- Takes torque from a worm wheel to the last gear of a wheel drive, stepping down 4:1. Two a year.
- Datum: worm wheel's middle plane, outboard positive; mm along the shaft.
- Worm wheel: bore 12, 16 wide from -8 to 8, keyway for a 4 x 4 x 14 key.
- Output gear: 68 teeth, module 1.5, 20° pressure angle, from -30 to -15, centres 63.75 apart.
- Bearings, 12 x 28 x 8: at -40 to -32 and 10 to 18. Their inner rings are 17.1 across, and both are pressed on at the bench.
- A 2 mm spacer fills the gap from wheel to outer bearing.
- Peak torque 9 N m, rated about 3; 475 rpm, in grease.

The centre distance and ratio call for 17 teeth, and that makes a small pinion: 21.75 mm across at the root. If it were a separate gear keyed on a 12 mm shaft, only about 3 mm would remain between keyway and tooth root. I cut the teeth on the shaft itself.

The blank is turned from 42CrMo4, the teeth are hobbed and the seats ground. At 9 N m the tooth force is 9,000 / 12.75 = 706 N. Over the 15 mm of engaged width, with a form factor of 0.303, the root sees about 104 MPa.

The pinion is 17 mm wide, 1 mm past the gear at each end, so small end errors don't narrow the contact. A 16 mm collar meets the inner bearing within its 17.1 mm ring. An 18 mm collar stops the worm wheel at -8. Both seats are 12.01 mm for a light press fit.

CAD program (CadQuery, mm):

```python
"""Countershaft."""

from math import acos, cos, degrees, pi, radians, sin, tan
import cadquery as cq

KEY_GRIP = 0.02
TIGHT = 0.01
B6001 = (12, 28, 8, 17.1)
SPUR_M = 1.5
PINION_Z = 17
BACKLASH = 0.12
WHEEL_W = 16
LID_FACE = -32
WHEEL_FLOOR = 10
GEAR_FROM = -30
GEAR_TO = -15
WHEEL_KEY = (4, 14, 0, 2.5)
UP = (0, 0, 1)
FORE = (1, 0, 0)


def polar(r, angle):
    return r * cos(radians(angle)), r * sin(radians(angle))


def gear(module, teeth, backlash, start, end):
    """Involute teeth of 20 degrees, one of them on +x."""
    pitch, pressure = module * teeth / 2, radians(20)
    base, root, tip = pitch * cos(pressure), pitch - 1.25 * module, pitch + module
    middle = (base + tip) / 2
    step = 360 / teeth

    def half(r):
        roll = acos(min(base / r, 1))
        return degrees(pi / 2 / teeth - backlash / 2 / pitch + tan(pressure) - pressure - tan(roll) + roll)

    section = cq.Workplane("XY", origin=(0, 0, start)).moveTo(*polar(root, -half(base)))
    for k in range(teeth):
        a = k * step
        section = (
            section.lineTo(*polar(base, a - half(base)))
            .threePointArc(polar(middle, a - half(middle)), polar(tip, a - half(tip)))
            .threePointArc(polar(tip, a), polar(tip, a + half(tip)))
            .threePointArc(polar(middle, a + half(middle)), polar(base, a + half(base)))
            .lineTo(*polar(root, a + half(base)))
            .threePointArc(polar(root, a + step / 2), polar(root, a + step - half(base)))
        )
    return section.close().extrude(end - start)


def shaft_keyway(key, shaft_d):
    width, length, middle, depth = key
    plane = cq.Plane(origin=(shaft_d / 2 - depth, 0, middle), xDir=UP, normal=FORE)
    return cq.Workplane(plane).slot2D(length, width - KEY_GRIP).extrude(width)


PINION_FROM, PINION_TO = GEAR_FROM - 1, GEAR_TO + 1


def countershaft_blank(pinion_d):
    r, start, end = (B6001[0] + TIGHT) / 2, LID_FACE - B6001[2], WHEEL_FLOOR + B6001[2]
    return (
        cq.Workplane("XZ")
        .polyline([
            (0, start), (r, start), (r, LID_FACE), (8, LID_FACE), (8, PINION_FROM),
            (pinion_d / 2, PINION_FROM), (pinion_d / 2, PINION_TO), (9, PINION_TO),
            (9, -WHEEL_W / 2), (r, -WHEEL_W / 2), (r, end), (0, end),
        ])
        .close()
        .revolve(360, (0, 0, 0), (0, 1, 0))
        .faces("<Z or >Z").edges().chamfer(0.5)
    )


result = (
    countershaft_blank(20)
    .union(gear(SPUR_M, PINION_Z, BACKLASH, PINION_FROM, PINION_TO))
    .cut(shaft_keyway(WHEEL_KEY, B6001[0]))
)
```
